Two ball bearings carry the drive wheel of a small indoor robot, in a housing that is open at its outboard end. This part keeps them in. Distances run outward from the housing's end face.
- Housing: 42 mm across. The outer bearing lies flush with its end; the outer ring is 24 mm across, the inner ring 15.8 mm.
- Four M4 cap screws on a 32 mm circle pass through this part and the housing into the motor; their heads are 4 mm high.
- The wheel's hub turns inside this part. It is 15.6 mm across up to 3 mm out, and 22 mm beyond that.
- The wheel's web turns at 9 mm.
- Axial load up to 150 N, on floors that are mopped daily.
- Two per robot, 600 a year.

The wheel decides the thickness. Its hub steps out to 22 mm across only 3 mm from the housing, so a 3 mm plate would rub. A 2 mm sheet leaves 1 mm, and the screw heads then end at 6 mm, 3 mm short of the web.

The bore is 21 mm. That covers the outer ring by 1.5 mm all round and stays 2.6 mm clear of the inner ring, which turns with the wheel. The outside is 44 mm, and four 4.5 mm holes on the 32 mm circle take the motor's screws, so the cap needs none of its own.

Mild steel is ample for 150 N held by four screws close to the ring. A flat disc like this comes straight off the laser with no tooling. It's tumbled to take off the burr, which would otherwise sit against the bearing, and zinc plated against the mop water.

CAD program (OpenSCAD, mm):

```openscad
// Bearing cap.

$fn = 96;

CLEAR_M4 = 4.5;  // clearance hole, ISO 273
SHEET = 2;  // the cap's thickness
MOTOR_D = 42;
MOTOR_PCD = 32;
HOUSING_BORE = 21;

eps = 0.01;

module hole(d) {
    translate([0, 0, -eps])
        cylinder(d = d, h = SHEET + 2 * eps);
}

module cap() {
    difference() {
        cylinder(r = MOTOR_D / 2 + 1, h = SHEET);
        hole(HOUSING_BORE);
        for (k = [0:3])
            rotate([0, 0, 45 + 90 * k])
                translate([MOTOR_PCD / 2, 0, 0])
                    hole(CLEAR_M4);
    }
}

cap();
```
